This panel closes a window, 156 wide and 114 high, in the rear of a robot's pedestal. Sizes are in mm from the window's centre, seen from outside.

The pedestal has M4 threads at (±85, ±59), (0, 62) and (0, -63). Its flat face is 190 wide and runs from 69 below to 85 above.

Outside go two connector housings: flanges 43 x 93 and 43 x 113, openings 35 x 60 and 35 x 80, M4 screws at 32 x 83 and 32 x 103. Their inserts reach 14 inward from the flange.

Inside go a circuit board 72 x 68 (M3 posts at 62 x 58), a battery holder 58 x 40 (two M3, 28 apart), an earth block 44 x 22 (two M3, 36 apart), an M6 cable post and an M4 earth stud. Once it is mounted, nobody can reach nuts behind it.

Plugs are pulled by hand, and coolant splashes. 400 a year.

With no access for nuts, every fitting needs a thread in the panel itself. I take 6 mm S235 plate: that gives M4 one and a half diameters of thread and M6 one, and it stays stiff when a plug is pulled. The outline and both openings are laser cut, then the holes are drilled and tapped.

The plate is 184 x 135 with 6 mm corners. It overlaps the window by at least 10 mm all round, which leaves a sealing band, and has 4.5 mm holes for the six pedestal screws.

The connectors stand at x = ±58, 9 below centre, the larger on the left. That leaves 81 mm between their openings, so the 72 mm board fits between the inserts, centred 19 below. The battery holder goes above the board at (8, 36), with the earth block at (-46, 44), the cable post at (48, 48) and the earth stud at (66, 50).

The threads run right through, and left bare they would let coolant in: nine of them come out beside the housings' flanges, at the board's four posts, the battery holder's two screws, the earth block's right-hand screw, the cable post and the earth stud. So the first eight go in with a medium threadlocker, which also seals, and so do the housings' eight M4 screws, as coolant creeps in under their heads; the earth stud goes in dry for its contact, so its hole is closed from outside with sealant. The threads are washed free of tapping oil first, and a fitting that has been out goes back with fresh threadlocker.

The part in FreeCAD (millimetres):

```python
"""Connector panel, seen from outside: the window's centre is at (0, 147), and the inner face lies on z = 0."""

import FreeCAD as App
import Part
from FreeCAD import Vector

CLEARANCE = {3: 3.4, 4: 4.5, 5: 5.5, 6: 6.6, 8: 9, 10: 11, 16: 18}


def corners(u, v, u0=0, v0=0):
    return [(u0 + u, v0 + v), (u0 - u, v0 + v), (u0 - u, v0 - v), (u0 + u, v0 - v)]


CLIP_M = 6
PANEL_HOLES = [*corners(85, 59, 0, 147), (0, 84), (0, 209)]
PANEL_OUTLINE, PANEL_T = (-92, 92, 79, 214, 6), 6
SIGNALS, POWER = ((58, 138), 0), ((-58, 138), 20)  # sizes 10 B and 16 B
CONNECTOR_CUT = (35, 60)
CONNECTOR_HOLES = (32, 83)
BOARD_Z = 128
BOARD_AT = corners(31, 29)
HOLDER_PLACE = (8, 183)
HOLDER_AT = [(-14, 0), (14, 0)]
EARTH_AT, TRUNK_POST_AT = (66, 197), (48, 195)
BLOCK_PLACE = (-46, 191)
BLOCK_AT = [(-18, 0), (18, 0)]


def slab(u0, u1, v0, v1, r):
    """A block as thick as the panel, with its upright edges rounded."""
    box = Part.makeBox(u1 - u0, v1 - v0, PANEL_T, Vector(u0, v0, 0))
    return box.makeFillet(r, [e for e in box.Edges if e.BoundBox.ZLength > PANEL_T / 2])


def shifted(points, u, v):
    return [(p[0] + u, p[1] + v) for p in points]


def connector_box(connector, width, length, r):
    """One of a connector's outlines, from its sizes at 10 B."""
    (u, v), longer = connector
    half = (length + longer) / 2
    return slab(u - width / 2, u + width / 2, v - half, v + half, r)


def housing_holes(connector):
    at, longer = connector
    return corners(CONNECTOR_HOLES[0] / 2, (CONNECTOR_HOLES[1] + longer) / 2, *at)


# Threadlocker seals the threads, which run right through; the earth stud goes in dry, and sealant closes its hole from outside
PANEL_DRILLED = [(CLEARANCE[4], PANEL_HOLES),
                 (4, [*housing_holes(SIGNALS), *housing_holes(POWER), EARTH_AT]),
                 (3, shifted(BOARD_AT, 0, BOARD_Z) + shifted(HOLDER_AT, *HOLDER_PLACE) + shifted(BLOCK_AT, *BLOCK_PLACE)),
                 (CLIP_M, [TRUNK_POST_AT])]
CONNECTOR_CUTS = [connector_box(kind, *CONNECTOR_CUT, 2) for kind in (SIGNALS, POWER)]

drills = [Part.makeCylinder(diameter / 2, PANEL_T + 2, Vector(u, v, -1))
          for diameter, spots in PANEL_DRILLED for u, v in spots]

result = slab(*PANEL_OUTLINE).cut(CONNECTOR_CUTS + drills)
Part.show(result)
```
